Design the dish on which a mixer's glass bowl stands and turns freely while the food drags it round. It is riveted to an upright stud with a 12 mm shoulder and a 5 mm tail; measured up from that shoulder, the bowl's flat underside, 130 mm across, must lie 12.5 mm high, with its 32 mm corner radius kept central, and a smaller bowl with a 60 mm foot must also stand level, clear of a rivet head 8 mm across and 1.2 mm high. The full bowl weighs about 38 N, batter and washing water will run over the dish, the base's deck lies 8.5 mm below the shoulder, and the yearly need is 60,000.

Two bowls and a rivet need three levels, and one drawn sheet can give them all. I take 1.5 mm stainless 304, which bears food and water without plating. A round blank is drawn in two strokes, trimmed, and pierced 5.1 mm for the stud's tail.

The middle is a shallow well, so that the rivet's head ends 1.3 mm below the small bowl's seat, which lies 4 mm up. A cone then climbs to the main seat at 12.5 mm, a flat ring about 49 to 73 mm from the centre, wide enough apart to keep the bowl from rocking.

Outside it the sheet rises round the glass corner, about 1 mm clear of it, to a rim 189 mm across and 26.5 mm high. This centres the bowl, which must be lifted 14 mm to come out. The steps also stiffen the thin sheet.

CAD program (CadQuery, mm):

```python
"""Turntable."""

import math

import cadquery as cq

TABLE_T = 1.5
TABLE_TAIL_D = 5
TABLE_LINE = [(0, 0.75), (11, 0.75), (16, 3.25), (36, 3.25), (47, 11.75), (75, 11.75), (87, 18.2), (102, 34.2)]  # well for the rivet and inner seat for a small bowl
TABLE_R, TABLE_H = 94.5, 26.5


def band(path, thickness, radius):
    """The section of a bent strip along its middle line; radius is the inside one."""
    points = [cq.Vector(*p) for p in path]
    bend = radius + thickness / 2

    # points of the middle line with their directions: start, three per bend, end
    line = [(points[0], (points[1] - points[0]).normalized())]
    for a, b, c in zip(points, points[1:], points[2:]):
        u, v = (b - a).normalized(), (c - b).normalized()
        half = u.getAngle(v) / 2
        setback = bend * math.tan(half)
        middle = b + (v - u).normalized() * (bend / math.cos(half) - bend)
        line += [(b - u * setback, u), (middle, (u + v).normalized()), (b + v * setback, v)]
    line.append((points[-1], (points[-1] - points[-2]).normalized()))

    def side(offset):
        return [(p.x - d.y * offset, p.y + d.x * offset) for p, d in line]

    upper, lower = side(thickness / 2), side(-thickness / 2)
    section = cq.Workplane("XZ").moveTo(*lower[0])
    for edge in (upper, lower[::-1]):
        section = section.lineTo(*edge[0])
        for i in range(1, len(edge) - 1, 3):
            section = section.lineTo(*edge[i]).threePointArc(edge[i + 1], edge[i + 2])
        section = section.lineTo(*edge[-1])
    return section.close()


def turntable_dish():
    return band(TABLE_LINE, TABLE_T, 6).revolve(360, (0, 0, 0), (0, 1, 0))


# rim, top and rivet hole
envelope = (
    cq.Workplane("XY")
    .circle(TABLE_R)
    .circle(TABLE_TAIL_D / 2 + 0.05)
    .extrude(TABLE_H, both=True)
)

result = turntable_dish().intersect(envelope)
```
